One gearmotor drives two roller lanes, and one of the lanes moves along the shaft to suit the load's width. Distances are from the gearmotor's mounting face, rearward.

- Gearmotor: hollow output of 8 mm bore with a flat 3 mm from its axis, reaching 20 mm forward of the face, where the bore is closed.
- A wall on that face has a 15 mm hole. The shaft is fitted from the front, through it, before the gearmotor.
- Drive pulleys: one at 49 mm; one that slides between 299 and 524 mm and must turn with the shaft everywhere. Their own bearings take the belts' pull.
- Rear bearing: 8 mm bore, 5 mm wide, near face at 579 mm. Only its inner ring, about 10.5 mm outside, may be touched.
- Torque: 1.2 N m, peaks of 2.4 N m, both ways.
- 80 a year.

The sliding pulley needs a profile that drives at every point of its travel. A keyway would have to be milled over half a metre, while hexagon bar comes with the profile already on it. At 12 mm across flats its corners measure 13.9 mm and pass the 15 mm hole.

Torque alone decides the section. At 2.4 N m the hexagon twists about 0.4 degrees between gearmotor and far pulley, so both lanes run in step.

Only the ends are turned. The front one is 8 mm in diameter and 24 mm long, with a flat for the gearmotor. Taken as a 7 mm round, it sees 36 MPa at peak torque. The rear one is 8 mm long. Before it comes a 10 mm round collar, 2 mm wide, because the hexagon's corners would rub on the bearing's seal. Stainless 303 leaves the sliding faces bare and free of rust.

The shaft has 2 mm of end play: from front end to collar it measures 597 mm, and from the floor of the gearmotor's bore to the bearing there are 599 mm. With a front end of 26 mm it would touch both at once, and a shaft slightly too long would hold the gearmotor off its wall or press on the bearing. The flat is 20 mm long, so it still reaches the gearmotor's face when the shaft lies fully forward.

CAD program (FreeCAD, mm):

```python
"""Hexagon shaft, along z, which runs rearward; the gearmotor's mounting face is at z = -114."""

import math

import FreeCAD as App
import Part
from FreeCAD import Vector

BOX_Y = -112
SMALL_BEARING = (8, 16, 5)
SMALL_SHOULDER = 10
HEX_AF = 12
SHAFT_FRONT, SHAFT_SHOULDER, TAIL_Y = BOX_Y - 20, BOX_Y + 4, 466  # the front end stays 2 off the floor of the gearmotor's bore


def stepped(zs, ds, edge=0.5):
    """(radius, z) along a turned outside whose diameters ds lie between the zs, each outer corner chamfered."""
    points = []
    for k, (d, low, high) in enumerate(zip(ds, zs, zs[1:])):
        points += [(d / 2 - edge, low), (d / 2, low + edge)] if k == 0 or ds[k - 1] < d - edge else [(d / 2, low)]
        points += [(d / 2, high - edge), (d / 2 - edge, high)] if k == len(ds) - 1 or ds[k + 1] < d - edge else [(d / 2, high)]
    return points


def half_section(outside):
    """What is revolved about z: the outside, with z rising, and the axis."""
    points = [(0, outside[0][1]), (0, outside[-1][1]), *reversed(outside)]
    corners = [Vector(r, 0, z) for r, z in points]
    return Part.Face(Part.makePolygon(corners + corners[:1]))


SHAFT_ZS = (SHAFT_FRONT, SHAFT_SHOULDER, TAIL_Y - 1, TAIL_Y + 7)
SHAFT_FLAT = (3, SHAFT_FRONT + 20)  # from the axis, and as far as
HEX_END = SHAFT_ZS[2] - 2  # a round shoulder behind it bears on the inner ring only

hex_radius = HEX_AF / 2 / math.cos(math.radians(30))
hex_corners = [
    Vector(hex_radius * math.cos(math.radians(a)), hex_radius * math.sin(math.radians(a)), SHAFT_ZS[1])
    for a in range(0, 360, 60)
]
hexagon = Part.Face(Part.makePolygon(hex_corners + hex_corners[:1]))
shaft = hexagon.extrude(Vector(0, 0, HEX_END - SHAFT_ZS[1]))

turned = half_section(stepped(SHAFT_ZS, (SMALL_BEARING[0], SMALL_SHOULDER, SMALL_BEARING[0])))
shaft = shaft.fuse(turned.revolve(Vector(0, 0, 0), Vector(0, 0, 1), 360)).removeSplitter()

flat = Part.makeBox(
    HEX_AF, HEX_AF - SHAFT_FLAT[0], SHAFT_FLAT[1] - SHAFT_FRONT,
    Vector(-HEX_AF / 2, SHAFT_FLAT[0], SHAFT_FRONT),
)
shaft = shaft.cut(flat)

result = shaft
Part.show(result)
```
